On the front of an outdoor generator's panel, a round 120 V socket face of 39.6 mm needs a holder for its hinged rubber flap. From the face's centre, x right and y up, two M3 screws at (−17, −18) and (17, 18) run through the holder and panel into the socket. The flap covers 50 x 52 mm. Its knuckle is 16.4 mm wide and turns on a 2 x 26 mm pin, knurled at both ends, along x, at y 29.5 and 3.2 mm in front of the panel. The flap opens upward by hand and should be checked after about 120°, so that it doesn't fold flat against the panel. The next socket's holder begins at x 36. The material must resist flame, and 50,000 are needed a year.

Hinge, frame and stop fit in one injection moulding. PP V0 insulates round the socket and meets the flame requirement.

The frame is 50 x 52 mm, as large as the flap, and 2 mm thick. A 40.2 mm opening clears the socket's face by 0.3 mm all round, and nearly 3 mm of material is left between it and the 3.4 mm screw holes.

Two ears, each 3.6 mm wide, stand 16.9 mm apart, which gives the knuckle 0.25 mm on either side. Their cross hole is 1.98 mm, so the pin presses in, and its knurled ends bite into the ears and hold it while the flap turns on it. The 0.02 mm alone would be lost in the moulding's tolerance. About 2 mm of wall remains in front of the hole.

Beyond the hinge a bar, 24 mm long and 4 mm high, stops the open flap; two short ribs tie it to the ears. Ears and bar have 1° of draft.

The model, in CadQuery:

```python
"""Holder for the flap of an L5-30 locking socket."""

import cadquery as cq

HINGE_GAP = 3.5
HINGE_Z = 3.2
HINGE_PIN = (2, 26)
FLAP_BASE = 2

kind = "L5-30"
OUTLETS = {"L5-30": (50, 52, 39.6)}

width, height, d = OUTLETS[kind]
axis = height / 2 + HINGE_GAP

# ears
ears = (
    cq.Workplane("XY", origin=(0, axis, 0))
    .rarray(20.5, 1, 2, 1)
    .rect(3.6, 20)
    .extrude(7, taper=1)
)
profile = (
    cq.Workplane("YZ", origin=(-13, 0, 0))
    .polyline([
        (axis - 5, 0),
        (axis + 3, 0),
        (axis + 2.9, HINGE_Z + 3),
        (axis - 2.9, HINGE_Z + 3),
        (axis - 3, FLAP_BASE),
        (axis - 5, FLAP_BASE),
    ])
    .close()
    .extrude(26)
    .edges("|X and >Z")
    .fillet(2.8)
)
ears = ears.intersect(profile)

base = cq.Workplane("XY").rect(width, height).extrude(FLAP_BASE).edges("|Z").fillet(6)

# stops the open flap
stop = cq.Workplane("XY", origin=(0, axis + 5, 0)).rect(24, 3.6).extrude(4, taper=1)
links = (
    cq.Workplane("XY", origin=(0, axis + 3.5, 0))
    .rarray(20.5, 1, 2, 1)
    .rect(3.4, 3)
    .extrude(4, taper=1)
)

pin = (
    cq.Workplane("YZ", origin=(-13, axis, HINGE_Z))
    .circle((HINGE_PIN[0] - 0.02) / 2)
    .extrude(26)
)
outlet = cq.Workplane("XY").circle(d / 2 + 0.3).extrude(FLAP_BASE)
outlet_screws = (
    cq.Workplane("XY")
    .pushPoints([(s * (width / 2 - 8), s * (height / 2 - 8)) for s in (-1, 1)])
    .circle(3.4 / 2)
    .extrude(FLAP_BASE)
)

result = (
    base.union(ears)
    .union(stop)
    .union(links)
    .cut(pin)
    .cut(outlet)
    .cut(outlet_screws)
)
```
